- Squeezes a valve's stem packing through a loose gland, and is tightened again as the packing wears, with the pipe full.
- Datum: the bonnet's top end face; up positive.
- Bonnet: male M30 × 1.5 from the datum down to −14.5.
- Gland: 26 mm collar, top at +5 when new. It must be pushed down another 2.5 mm.
- Stem: 13 mm shank turning and sliding through the middle; no rubbing wanted.
- Handwheel: its underside comes down to +29 with the valve shut.
- Force: at least 320 N from the 15 bar test, plus the squeeze on the packing.
- Turned with an ordinary spanner; damp plant rooms, up to 120 °C.
- Annual quantity 20,000.

A fitter reaches this nut under the wheel, so it needs a full-height hexagon. I saw it from 36 mm hexagon bar in brass C360, then bore, thread and chamfer it. The flats leave 3 mm of wall over the M30 thread.

The nut is 20 mm high. Its thread is 14.5 mm deep and the bore 17 mm, so the tap or tool has a run-out and the roof is 3 mm thick. With the roof on a new gland at +5, the female thread ends at +2.5. That is the take-up: the nut can go down 2.5 mm before the bonnet's thread reaches the end. When new, 12 mm of thread is engaged.

The hole is 13.5 mm, which clears the stem by 0.25 mm a side. The hexagon's corners are chamfered at 30° at both ends.

The part in FreeCAD (millimetres):

```python
"""Packing nut. z = 0 is its open lower face, 12 mm below the bonnet's top end face when new; up is positive."""

from math import cos, radians, sin, tan

import FreeCAD as App
import Part
from FreeCAD import Vector

CHAMFER = 0.5
HEX_CHAMFER = 30  # angle at the corners of turned hexagons
FINE_PITCH = 1.5
COLLAR_D = 30
NUT_AF = 36
NUT_HEIGHT = 20
NUT_TOP_D = 27
NUT_FOOT_D = 33
NUT_BORE, NUT_THREAD, NUT_HOLE = 17, 14.5, 13.5
HEX_SLOPE = tan(radians(HEX_CHAMFER))


def threaded_mouth(d, minor, thread, bore):
    """Half section of a female thread that opens downward at z = 0, with its lead-in and run-out."""
    return [(0, 0), (d / 2 + CHAMFER, 0), (d / 2, CHAMFER), (d / 2, thread), (minor / 2, thread), (minor / 2, bore), (0, bore)]


def turned(section):
    """Solid of revolution about the z axis from a half section of (radius, z) points."""
    points = [Vector(r, 0, z) for r, z in section]
    face = Part.Face(Part.makePolygon(points + points[:1]))
    return face.revolve(Vector(0, 0, 0), Vector(0, 0, 1), 360)


foot, top, rim = NUT_FOOT_D / 2, NUT_TOP_D / 2, NUT_AF / 2 + 3
corner = NUT_AF / 2 / cos(radians(30))
corners = [Vector(corner * cos(radians(a)), corner * sin(radians(a)), 0) for a in range(0, 360, 60)]
hexagon = Part.Face(Part.makePolygon(corners + corners[:1])).extrude(Vector(0, 0, NUT_HEIGHT))
mouth = turned(threaded_mouth(COLLAR_D, COLLAR_D - FINE_PITCH, NUT_THREAD, NUT_BORE))
blank = turned(
    [(0, 0), (foot, 0), (rim, (rim - foot) * HEX_SLOPE), (rim, NUT_HEIGHT - (rim - top) * HEX_SLOPE), (top, NUT_HEIGHT), (0, NUT_HEIGHT)]
)
hole = Part.makeCylinder(NUT_HOLE / 2, NUT_HEIGHT)
nut = blank.common(hexagon).cut(mouth).cut(hole)

result = nut
Part.show(result)
```
